Four piezoceramic rings drive the aluminium horn of an ultrasonic wire bonder at 60 kHz. One screw squeezes them between the horn and this part, which closes the stack at the rear.

From the horn's rear face:
- Rings and electrodes: 0 to 10.4 mm, 12.7 mm in diameter. The ceramic is brittle and needs even pressure.
- A loose insulating sleeve, 5 mm outside and 10 mm long, centres them on the screw.
- Screw: M4 x 25, head 7 mm across, in a threaded hole 11 mm deep in the horn.
- The last electrode carries the return. The front ring's return has no lead of its own and must pass from that electrode to the screw and the horn.
- As much of the vibration as possible should go forward, into the horn.
- The transducer rides on a balanced lever.
- 200 a year, for dry indoor use.

The ceramic pushes both ways, and the heavier end moves less. So I make this ring of stainless steel, nearly three times as dense as the aluminium horn. It is turned from 303 bar and weighs about 790 mm³ x 0.008 g = 6 g, which the lever can balance.

- **Front face:** 12.7 mm across like the ceramic, and ground, since a high spot could crack a ring.
- **Length 7 mm:** pressure from the 7 mm screw head can spread over the whole ring. The screw keeps 25 - 10.4 - 7 = 7.6 mm of thread in the horn, almost twice its diameter. The length also helps set the 60 kHz, which is to be tested on the first transducer.
- **Bore 4.2 mm:** clears the M4 screw's shank, but is smaller than the 5 mm sleeve, which therefore can't slide out. On a sharp rear edge, though, the fillet under the screw head, up to 4.7 mm across, would ride, and the head wouldn't seat flat. So that edge has a chamfer of 0.3 mm x 45°, which opens it to 4.8 mm.

Bare steel also conducts. It takes the return from the last electrode to the screw head, and so to the horn and the front ring.

The part in CadQuery (millimetres):

```python
"""Back mass."""

import cadquery as cq

PIEZO_D = 12.7
BACK_MASS_L = 7
BORE_CHAMFER = 0.3  # at the rear, clears the fillet under the screw's head


def make_ring(bore, d, length):
    """A plain ring along z. Its front face is at z = 0, 10.4 mm behind the horn's rear face, and z points to the rear."""
    return cq.Workplane("XY").circle(d / 2).circle(bore / 2).extrude(length)


rear_edges = make_ring(4.2, PIEZO_D, BACK_MASS_L).faces(">Z")
result = rear_edges.edges(cq.selectors.RadiusNthSelector(0)).chamfer(BORE_CHAMFER)  # the smaller circle is the bore's
```
